- This part ends a rail and turns between two cheeks, so that a frame can fold and lock.
- Datum: hinge axis and the rail's mid-plane. The rail's middle lies 14 mm below the axis, its end 18 mm from it.
- Rail: 20 x 20, M5 thread in its middle, two 2.5 mm dowels standing 3 out in opposite corners, 7.6 off both centre lines.
- Front cheek: smooth, 5 mm from the mid-plane. Like the rear one, it ends toward the rail in a radius of 9 mm round the axis. Its base leaves 10 mm round the axis.
- Rear cheek: 36 radial vee teeth of 60°, one pointing along the rail when the frame is straight, radii 5 to 8, tips 4.4 from the mid-plane when locked.
- Bolt: 5.98 mm. A release spring round it, 7.8 across and 4.9 long when locked, ends 5.4 behind the mid-plane.
- Stop pin: 4 mm, at radius 8, 6.1 toward the fixed side and 5.1 below the axis.
- Fold: 10° up, 30° down, in steps of 10°. Torque 18 N m.
- Wet site work; 120 a year.

Thirty-six teeth give the 10° steps, so I cut them straight into the rear face of a 10 mm tongue, milled in one piece with its base from 6061-T6.

The knuckle has a radius of 9 and clears the fork's base by 1 mm. The tongue's underside runs 5 mm above the rail's middle, which leaves the M5 button head and its key a free way in below it. Where the tongue meets the base it is 10 by 12 mm, and 18 N m bends it to about 75 MPa.

The base is 8 mm thick: 3 for the sunk head, 5 to clamp. One dowel enters a round hole and the other a slot along the diagonal, so the pair stops the rail from rolling without fighting over its spacing. A notch round the stop pin ends the fold both ways. The spring sits in a pocket 8.2 across and 4.5 deep.

The part in CadQuery (millimetres):

```python
"""Hinge tongue. The origin lies on the rail's middle line, 14 mm straight below the hinge axis; the rail is toward +X, the teeth face +Y, Z is up."""

import math
import cadquery as cq

CLEAR = {2: 2.4, 3: 3.4, 4: 4.5, 5: 5.5}  # clearance holes
LEAD = 0.3  # lead-in chamfer of bores
EDGE = 0.5  # the wider lead-in of the bolt's bore
PIN = 6
RAIL = 20  # 20 x 20 profile with slot 6
RAIL_START = 18
RAIL_PIN = (2.5, 8)
RAIL_PIN_AT = 7.6
RAIL_PIN_HOLE, RAIL_PIN_SLOT = (RAIL_PIN[0] + 0.02, 4), (3.2, 3.5)  # a hinge half takes one in a hole (size, depth) and one in a slot (length, depth)
HINGE_Z = 14
KNUCKLE_R = 9
HINGE_BASE = 8
TONGUE_T = 10
HINGE_SINK = (9.8, 3)  # for the button head that holds the rail
FOLD = (-10, 30)  # up, down
FOLD_PIN_R = 8
FOLD_PIN_AT = 220
FOLD_NOTCH = 4.2
TEETH, TOOTH_ANGLE, TOOTH_R, TOOTH_MESH, TOOTH_ROOM = 36, 60, (5, 8), 0.6, 1  # inner and outer radius; engagement; depth of the run-outs
TOOTH_FLANK = math.tan(math.radians(TOOTH_ANGLE / 2))
TOOTH_SLOPE = math.sin(math.radians(90 / TEETH)) / TOOTH_FLANK  # the roots run to the centre, so that the flanks bear all along
RELEASE_SEAT = (8.2, 4.5)


def polar(r, angle):
    return r * math.cos(math.radians(angle)), r * math.sin(math.radians(angle))


def tangent(point, centre, r, side):
    """Where a line from point touches a circle; side 1 is to the left, seen from the point."""
    dx, dy = point[0] - centre[0], point[1] - centre[1]
    u, v = polar(r, math.degrees(math.atan2(dy, dx) - side * math.acos(r / math.hypot(dx, dy))))
    return centre[0] + u, centre[1] + v


def sector(plane, r0, r1, start, end):
    middle = (start + end) / 2
    return (
        plane.moveTo(*polar(r0, start))
        .lineTo(*polar(r1, start))
        .threePointArc(polar(r1, middle), polar(r1, end))
        .lineTo(*polar(r0, end))
        .threePointArc(polar(r0, middle), polar(r0, start))
        .close()
    )


RAIL_PINS = [(side * RAIL_PIN_AT, side * RAIL_PIN_AT) for side in (1, -1)]


def rail_seat(body):
    """What a hinge half needs to take its rail: a sunk screw hole, and a hole and a slot for the dowels."""
    screw, dowel = CLEAR[5], RAIL_PIN_HOLE[0]
    return (
        body.copyWorkplane(cq.Workplane("YZ", origin=(RAIL_START - HINGE_BASE, 0, 0)))
        .circle(HINGE_SINK[0] / 2)
        .cutBlind(HINGE_SINK[1])
        .copyWorkplane(cq.Workplane("YZ", origin=(RAIL_START, 0, 0)))
        .pushPoints([(0, 0)])
        .cskHole(screw, screw + 2 * LEAD, 90, HINGE_BASE)
        .pushPoints([RAIL_PINS[0]])
        .cskHole(dowel, dowel + 2 * LEAD, 90, RAIL_PIN_HOLE[1])
        .pushPoints([RAIL_PINS[1]])
        .slot2D(RAIL_PIN_SLOT[0], dowel, 45)
        .cutBlind(-RAIL_PIN_SLOT[1])
    )


TOOTH_START = TOOTH_R[0] - TOOTH_ROOM * TOOTH_FLANK


def tooth_root(r):
    """How far a groove's root lies under the tips."""
    return TOOTH_MESH / 2 + r * TOOTH_SLOPE


def face_teeth(body, origin):
    """Radial vees between a recess and a ring groove, under the tips in the +Y face at origin."""
    wide, root, r = TOOTH_ROOM * TOOTH_FLANK, -tooth_root(TOOTH_START), TOOTH_R[1]
    face = cq.Workplane(cq.Plane(origin=origin, xDir=(1, 0, 0), normal=(0, 1, 0)))
    vee = cq.Face.makeFromWires(
        cq.Wire.makePolygon(
            [
                cq.Vector(TOOTH_START, 0, root),
                cq.Vector(TOOTH_START, wide, root + TOOTH_ROOM),
                cq.Vector(TOOTH_START, -wide, root + TOOTH_ROOM),
            ],
            close=True,
        )
    )
    groove = cq.Solid.extrudeLinear(vee, cq.Vector(1, 0, -TOOTH_SLOPE) * (r - TOOTH_START))
    grooves = face.polarArray(0, 0, 360, TEETH).eachpoint(lambda loc: groove.moved(loc), True)
    recess = face.circle(TOOTH_R[0]).extrude(-TOOTH_ROOM)
    ring = (
        cq.Workplane("XY", origin=origin)
        .polyline([(r - wide, 0), (r, -TOOTH_ROOM), (r + wide, 0)])
        .close()
        .revolve(360, (0, 0, 0), (0, 1, 0))
    )
    return body.cut(recess).cut(ring).cut(grooves)


corner = (RAIL_START, RAIL / 2)
tongue = (
    cq.Workplane("XZ")
    .moveTo(0, HINGE_Z - KNUCKLE_R)
    .lineTo(RAIL_START, HINGE_Z - KNUCKLE_R)
    .lineTo(*corner)
    .lineTo(*tangent(corner, (0, HINGE_Z), KNUCKLE_R, -1))
    .threePointArc((-KNUCKLE_R, HINGE_Z), (0, HINGE_Z - KNUCKLE_R))
    .close()
    .extrude(TONGUE_T / 2, both=True)
)
# for the stop pin
notch = (
    sector(cq.Workplane("XZ", origin=(0, 0, HINGE_Z)), FOLD_PIN_R, 2 * FOLD_PIN_R, *[FOLD_PIN_AT + end for end in FOLD])
    .offset2D(FOLD_NOTCH / 2, "arc")
    .extrude(TONGUE_T, both=True)
)
base = cq.Workplane("XY").box(HINGE_BASE, RAIL, RAIL).translate((RAIL_START - HINGE_BASE / 2, 0, 0))
tongue = tongue.cut(notch).union(base)
tongue = face_teeth(tongue, (0, TONGUE_T / 2, HINGE_Z))

bore = PIN + 0.02
tongue = (
    tongue.copyWorkplane(cq.Workplane("XZ", origin=(0, TONGUE_T / 2, HINGE_Z)))
    .circle(RELEASE_SEAT[0] / 2)
    .cutBlind(RELEASE_SEAT[1])
    .copyWorkplane(cq.Workplane("XZ", origin=(0, -TONGUE_T / 2, HINGE_Z)))
    .pushPoints([(0, 0)])
    .cskHole(bore, bore + 2 * EDGE, 90, TONGUE_T)
)

result = rail_seat(tongue)
```
